Safety levers in a starter drawer turn on small fixed pivots, three to a drawer and so 6,000 a year. Each pivot joins a lever 3 mm thick, with a 7.3 mm hole (for one of the three, a 7.6 mm slot), to a sheet-steel ear 1.5 mm thick with a 5.2 mm hole. The lever must swing freely for the drawer's life yet stay close to the ear, and the pivot must never come loose or need setting. At worst, a pull on the locked door loads the lever with 260 N square to the pivot's axis, at the middle of the lever's thickness. Behind the ear there is room for 2 mm. The cabinet is dry and indoors.

A screw and nut could work loose or pinch the lever, so the pivot is a shouldered rivet. The 7 mm shoulder is 3.3 mm long and seats on the ear, so however hard the tail is set, the 3 mm lever keeps 0.3 mm of play.

An 11 mm head, 1.5 mm thick, keeps the lever on. The 5 mm tenon passes through the ear, and its tail is spread to 7 mm in diameter and 1 mm high behind it.

The tenon is the weakest section. The pull acts 1.65 mm from the ear, so bending gives 260 × 1.65 / 12.3 ≈ 35 MPa, and the ear's hole bears about the same. Mild steel S235 has ample reserve and spreads without cracking. The rivet is turned from bar, tumbled and zinc plated before setting.

The model, in FreeCAD:

```python
"""Pivot rivet. As set: its shoulder stands on the sheet-steel ear, and its tail is spread behind it."""

import FreeCAD as App
import Part
from FreeCAD import Vector

T = 1.5
LOCK_T = 3
PLAY = 0.3
PIVOT_HEAD = (11, 1.5)
PIVOT_SHOULDER = (7, LOCK_T + PLAY)
PIVOT_TAIL = (7, 1)
TENON_D = 5

rivet = Part.makeCylinder(PIVOT_SHOULDER[0] / 2, PIVOT_SHOULDER[1])
head = Part.makeCylinder(PIVOT_HEAD[0] / 2, PIVOT_HEAD[1], Vector(0, 0, PIVOT_SHOULDER[1]))
tenon = Part.makeCylinder(TENON_D / 2, T, Vector(0, 0, -T))
tail = Part.makeCylinder(PIVOT_TAIL[0] / 2, PIVOT_TAIL[1], Vector(0, 0, -T - PIVOT_TAIL[1]))

result = rivet.multiFuse([head, tenon, tail]).removeSplitter()
Part.show(result)
```
